- Foot of a steel column that carries a swinging lifting arm; it stands on a concrete floor indoors.
- Datum: column axis, floor level.
- Welded on top: a round tube, 127 mm outside and 107 inside, on the axis, and four 60 mm square struts along the plate's diagonals, each covering 132 to 198 mm from the axis.
- Floor anchors: eight M20 studs with 60 mm washers, at the corners and side middles of a 420 mm square.
- Four M16 levelling bolts press on the floor, 150 mm from the axis on the plate's centre lines.
- The tube's inside must vent and drain downwards.
- Load: 3.3 kN m of tilting in any direction, 3 kN down.
- Floor space: 600 mm square.
- 120 a year.

The eight anchors share the tilting. With the moment along a diagonal, a corner stud pulls 3.3 kN m × 297 / (6 × 210²) = 3.7 kN, which is light for an M20.

I make the plate 500 mm square, which leaves 40 mm from stud to edge and room for the 60 mm washers. Thickness is 20 mm. Where a strut ends, the corner bends with 3.7 kN × 99 mm over a 311 mm wide section, about 18 MPa. The thickness is really there for the levelling bolts: M16 threads cut straight into it get 20 mm of length, so no nuts need welding on.

S235 welds easily and is strong enough. The outline, the 22 mm anchor holes and a 90 mm drain hole inside the tube's bore are laser cut. The M16 threads are tapped after welding, so spatter and heat can't spoil them.

The part in CadQuery (millimetres):

```python
"""Base plate."""

import cadquery as cq

M16 = 16
CLEAR = {4: 4.5, 5: 5.5, 6: 6.6, 8: 9, 10: 11, 12: 13.5, 20: 22}
BASE_W = 500
BASE_T = 20
BASE_R = 8
BASE_HOLE = 90  # vents and drains the column
ANCHOR_PITCH = 210
JACK_R = 150

ANCHORS = [(i * ANCHOR_PITCH, j * ANCHOR_PITCH) for i in (-1, 0, 1) for j in (-1, 0, 1) if i or j]
JACKS = [(JACK_R, 0), (0, JACK_R), (-JACK_R, 0), (0, -JACK_R)]

result = (
    cq.Workplane("XY")
    .box(BASE_W, BASE_W, BASE_T, centered=(True, True, False))
    .edges("|Z")
    .fillet(BASE_R)
    .faces(">Z")
    .workplane(origin=(0, 0, BASE_T))
    .hole(BASE_HOLE)
    .pushPoints(ANCHORS)
    .hole(CLEAR[20])
    .pushPoints(JACKS)
    .hole(M16)
)
```
